Design the closure for either end of a rover's box. It joins all the panels and holds a cable. Two a year, dry indoor use, opened often.

Datum: the middle of the cap's outer face, x across, y up, z outward.
- The box is 146 x 95 mm outside, with 3 mm panels ending at z = -8.1.
- Panel screws are M3, all at z = -13.5: in the sides at y = ±27, in the lid at x = ±12.55 and ±60.55, in the floor at x = ±58.
- A rail, 24 mm high and 3 mm thick, runs through to z = 0 at mid-height on each side.
- The rail at x = -73 carries a 3 mm lamp at z = -5.5, which points through from inside. The cap must slide off past it along z.
- An M12 cable gland in the middle clamps a cable that people will tug.
- A 5 mm lamp shines out at y = -30.

Ten screws from four directions have to meet in one piece, and only two pieces are wanted. A filament print in ABS does that without tooling, and it lies on its outer face with the tray open upward.

The visible rim is 8 mm deep. Behind it the cap steps in by the panels' 3 mm and reaches back to 19 mm, so the panels lie on the step with their outsides level with the rim. The step's wall is 1.6 mm and the face 2 mm. Neither is thick enough for a thread, so a rib 8 mm wide and 8 mm deep stands behind each screw and takes a brass insert in a 4 mm hole. Inserts survive repeated opening; threads in ABS would wear.

Notches 24.2 mm high let the rails through. The lamp's slot is 5 mm wide and open at the back, so the cap slides off with the lamp left in place. The outer edge is rounded 4 mm at the top and 2 mm at the foot.

The model, in CadQuery:

```python
"""End cap. A tray whose stepped rim carries all the panels. Its outer face lies at z = 0, and y is up."""

import cadquery as cq

BOX_L, BOX_H = 265, 95
BOX_W = 146
INSERT_D = 4
INSERT_HOLE = 7
BOSS_D = 8
PLAY = 0.2  # between printed or laser-cut pieces, and on the diameters of the gland's and lamp's holes
PANEL, BAND, CAP_DEPTH = 3, 24, 8
PANEL_SCREW_X, STRIP_SCREW_Y = 119, 27
FLOOR_SCREW_Y = 58
LID_W, LID_SCREW_PITCH = BOX_W / 2 - PLAY / 2, 48  # the lid is in two halves: the width of one, and the pitch of its screws
LID_Y = BOX_W / 2 - LID_W / 2
CAP_FACE, CAP_WALL, CAP_REACH, CAP_TOP_R, CAP_FOOT_R = 2, 1.6, 19, 4, 2
RAIL_LAMP_X = 127
RAIL_LAMP_D = 3
END_LAMP_Y = -30
END_LAMP_D = 5
GLAND_D = 12  # M12 cable gland, its body inside the box

INSIDE_Y = BOX_H / 2 - PANEL
CAP_SCREW_Z = PANEL_SCREW_X - BOX_L / 2
# x and y of each insert's mouth, and the way it faces
CAP_INSERTS = ([(s * (BOX_W / 2 - PANEL), y, (s, 0, 0)) for s in (-1, 1) for y in (-STRIP_SCREW_Y, STRIP_SCREW_Y)]
               + [(s * LID_Y + k * LID_SCREW_PITCH / 2, INSIDE_Y, (0, 1, 0)) for s in (-1, 1) for k in (-1, 1)]
               + [(s * FLOOR_SCREW_Y, -INSIDE_Y, (0, -1, 0)) for s in (-1, 1)])

step_w, step_h = BOX_W - 2 * PANEL, BOX_H - 2 * PANEL
part = (
    cq.Workplane("XY")
    .rect(BOX_W, BOX_H)
    .extrude(-CAP_DEPTH)
    .edges("|X and >Y and >Z")
    .fillet(CAP_TOP_R)
    .edges("|X and <Y and >Z")
    .fillet(CAP_FOOT_R)
)
inner = cq.Workplane("XY", origin=(0, 0, -CAP_REACH))
part = part.union(inner.rect(step_w, step_h).extrude(CAP_REACH - CAP_DEPTH))
part = part.cut(
    inner.rect(step_w - 2 * CAP_WALL, step_h - 2 * CAP_WALL)
    .extrude(CAP_REACH - CAP_FACE)
    .edges("|Z")
    .fillet(3)
)

# a rib behind each insert
rib = INSERT_HOLE + 1
part = part.union(
    inner.pushPoints([(x - way[0] * rib / 2, y - way[1] * rib / 2) for x, y, way in CAP_INSERTS])
    .rect(BOSS_D, rib)
    .extrude(CAP_REACH - CAP_FACE)
)
for x, y, way in CAP_INSERTS:
    mouth = cq.Plane(origin=(x, y, CAP_SCREW_Z), xDir=(0, 0, 1), normal=way)
    part = part.cut(cq.Workplane(mouth).circle(INSERT_D / 2).extrude(-INSERT_HOLE))

# the rails run through to the end
part = part.cut(
    cq.Workplane("XY")
    .pushPoints([(-BOX_W / 2, 0), (BOX_W / 2, 0)])
    .rect(2 * PANEL, BAND + PLAY)
    .extrude(-CAP_DEPTH)
)

# an open slot, so that the cap slides off past the rail's lamp
slot_w = RAIL_LAMP_D + 2
slot_reach = RAIL_LAMP_X - BOX_L / 2 + CAP_REACH
part = part.cut(
    cq.Workplane("YZ", origin=(-BOX_W / 2, 0, -CAP_REACH))
    .slot2D(2 * slot_reach + slot_w, slot_w, 90)
    .extrude(PANEL + CAP_WALL)
)

part = part.cut(cq.Workplane("XY").circle((GLAND_D + PLAY) / 2).extrude(-CAP_FACE))
part = part.cut(cq.Workplane("XY").center(0, END_LAMP_Y).circle((END_LAMP_D + PLAY) / 2).extrude(-CAP_FACE))

result = part
```
